Each of the 300 grippers built in a year needs a surface for its type data, readable for the tool's whole life indoors at +5 to +50 °C. It goes on the flat anodised back of the blade near the tip, where two nut slots leave 81.8 mm between their mouths and the last 40 mm before the end cover is free. The tool works in narrow gaps, so the marking may add no more than 0.5 mm and must not catch on goods.

A label of white polyester film with an adhesive back adds only 0.1 mm, so it costs almost nothing of the gap. An engraved metal plate would be thicker and would need fixing.

The size is 28 × 46 mm, with the long side across the blade. That leaves more than 17 mm to each nut slot, so nuts don't scrape it, and it fits the free 40 mm with room for placing by hand. The mounting flange spans both slots, but it sits at the blade's other end, against the hose ports, and so stays clear too.

The corners have 1 mm radii, because a sharp corner of film lifts first when goods brush past. The blank is cut from sheet, with no tool needed for so small a number.

The part in build123d (millimetres):

```python
"""Type plate."""

from build123d import *

PLATE_L = 28
PLATE_W = 46
PLATE_R = 1
PLATE_T = 0.1

with BuildPart() as plate:
    with BuildSketch():
        RectangleRounded(PLATE_L, PLATE_W, PLATE_R)
    extrude(amount=PLATE_T)

result = plate.part
```
